Where a servo's lead leaves its metal case, it needs protection from the edge and a grip against tugging.

The lead is flat: three wires side by side, each 1.1 mm across, 3.3 × 1.1 overall. It passes straight through an end wall 2.4 thick. The opening is a notch 4.9 wide and 2.7 deep in one half of the case; the other half closes it with a flat edge when the screws are tightened. Inside, a circuit board begins 1.0 mm behind the wall. Outside there is free space.

The lead is threaded through before its wires are soldered, and the part is then trapped as the case closes. Conditions are outdoor: dust, dew, some grease, -10 to 45 °C. Please plan for 3,000 a year.

The closing case can do the gripping, so the part needs no clip or glue. I make the neck 3.1 high for the 2.7 notch. Above and below the lead the rubber is 1.0 thick and is squeezed to 0.8, or 20%, which presses it onto the wires. Across the width it fits the 4.9 notch without squeeze.

A lip 0.8 thick on each side of the 2.4 neck keeps it from being pulled through. The lips stand 0.8 above and below the notch, and are no wider than it. Inside, 0.2 mm remains to the board.

The passage is a plain slot of 3.3 × 1.1, the size of the lead, so the wires can be threaded before soldering. NBR resists the grease and stays soft at -10 °C. The part is compression moulded, parted through the middle of the neck, and its lips flex enough to strip out of the mould.

The model, in build123d:

```python
"""Grommet. Drawn unsqueezed. The lead runs along Z; a lip lies on each side of the end wall."""

from build123d import *

CASE_L = 30
ROOM_END_Y = 12.6
WIRE_D = 1.1
GROMMET_WALL, GROMMET_LIP = 0.8, 0.8
GROMMET_SQUEEZE = 0.2  # a side, 20%: the closed case grips the lead
NOTCH_W, NOTCH_H = 3 * WIRE_D + 2 * GROMMET_WALL, WIRE_D + 2 * GROMMET_WALL
END_WALL = CASE_L / 2 - ROOM_END_Y

with BuildPart() as grommet:
    Box(NOTCH_W, NOTCH_H + 2 * GROMMET_SQUEEZE, END_WALL)
    with Locations((0, 0, (END_WALL + GROMMET_WALL) / 2), (0, 0, -(END_WALL + GROMMET_WALL) / 2)):
        Box(NOTCH_W, NOTCH_H + 2 * GROMMET_LIP, GROMMET_WALL)
    with BuildSketch():
        SlotOverall(3 * WIRE_D, WIRE_D)
    extrude(amount=END_WALL, both=True, mode=Mode.SUBTRACT)

result = grommet.part
```
